A KF40 pipe end has to be closed by a flange that also carries an electrical receptacle. One side is high vacuum, the other is air.

Datum: the sealing face, on the pipe's axis. The pipe's flange, centring ring and hinged clamp are to ISO 2861: 55 mm outside, a 41.2 mm recess 2.5 mm deep, a 3 mm rim and a 15 degree taper behind it for the clamp. The receptacle is stainless 304. Its 18 mm spigot passes through from the air side, on the axis, and its 21 mm shoulder sits against the flange's outer face. The joint between the two must be as tight as the metal itself, with no elastomer. Depth behind the pipe is short, so keep the flange under 8 mm. We build 40 a year.

A joint as tight as metal means a weld, so the flange is 304 like the receptacle. It is turned: sealing face, recess and bore from the bar in one set-up, then the tapered back, held by the rim.

The standard fixes the outside, recess, rim and taper. Free to choose is the thickness, 5 mm. The taper then runs in to 40 mm across, and a flat back remains inside it for the receptacle's 21 mm shoulder.

Behind the recess 2.5 mm of steel is left. Air pressure on a simply supported disc of that size gives 1.24 x 0.1 x 20.6² / 2.5² = about 8.4 MPa, and roughly double that at the edge of the hole, which is little for 304. The bore is 18.1 mm, so the spigot drops in with 0.05 mm a side and the weld has a narrow, even gap to close.

The model, in build123d:

```python
"""End flange."""

import math
from build123d import *

KF_D, KF_RIM, KF_TAPER = 55, 3, 15
KF_RECESS_D = 41.2
KF_RECESS = 2.5
KF_TUBE_D = 42
KF_BORE = 38
RECEPTACLE_SPIGOT = 18
END_FLANGE_T = 5


def kf_back(radius):
    """How far the tapered back of a KF flange lies behind its face."""
    return KF_RIM + (KF_D / 2 - radius) * math.tan(math.radians(KF_TAPER))


def chamfered(profile):
    """The corners (r, z) of a turned profile; a third number is a chamfer at that corner."""
    corners = []
    for before, here, after in zip(profile[-1:] + profile[:-1], profile, profile[1:] + profile[:1]):
        if len(here) == 2:
            corners.append(here)
            continue
        for other in (before, after):
            share = here[2] / math.dist(here[:2], other[:2])
            corners.append((here[0] + share * (other[0] - here[0]), here[1] + share * (other[1] - here[1])))
    return corners


def turn(profile, degrees=360):
    """Revolves a profile about z."""
    with BuildSketch(Plane.XZ) as section:
        Polygon(*chamfered(profile), align=None)
    revolve(section.sketch, Axis.Z, degrees)


KF_END = [(KF_BORE / 2, KF_RECESS), (KF_RECESS_D / 2, KF_RECESS), (KF_RECESS_D / 2, 0, 0.3), (KF_D / 2, 0, 0.3), (KF_D / 2, KF_RIM), (KF_TUBE_D / 2, kf_back(KF_TUBE_D / 2))]
RECEPTACLE_BORE = RECEPTACLE_SPIGOT + 0.1
END_FLANGE_PROFILE = [(RECEPTACLE_BORE / 2, KF_RECESS), *KF_END[1:5], (KF_D / 2 - (END_FLANGE_T - KF_RIM) / math.tan(math.radians(KF_TAPER)), END_FLANGE_T), (RECEPTACLE_BORE / 2, END_FLANGE_T, 0.3)]

with BuildPart() as flange:
    turn(END_FLANGE_PROFILE)

result = flange.part
```
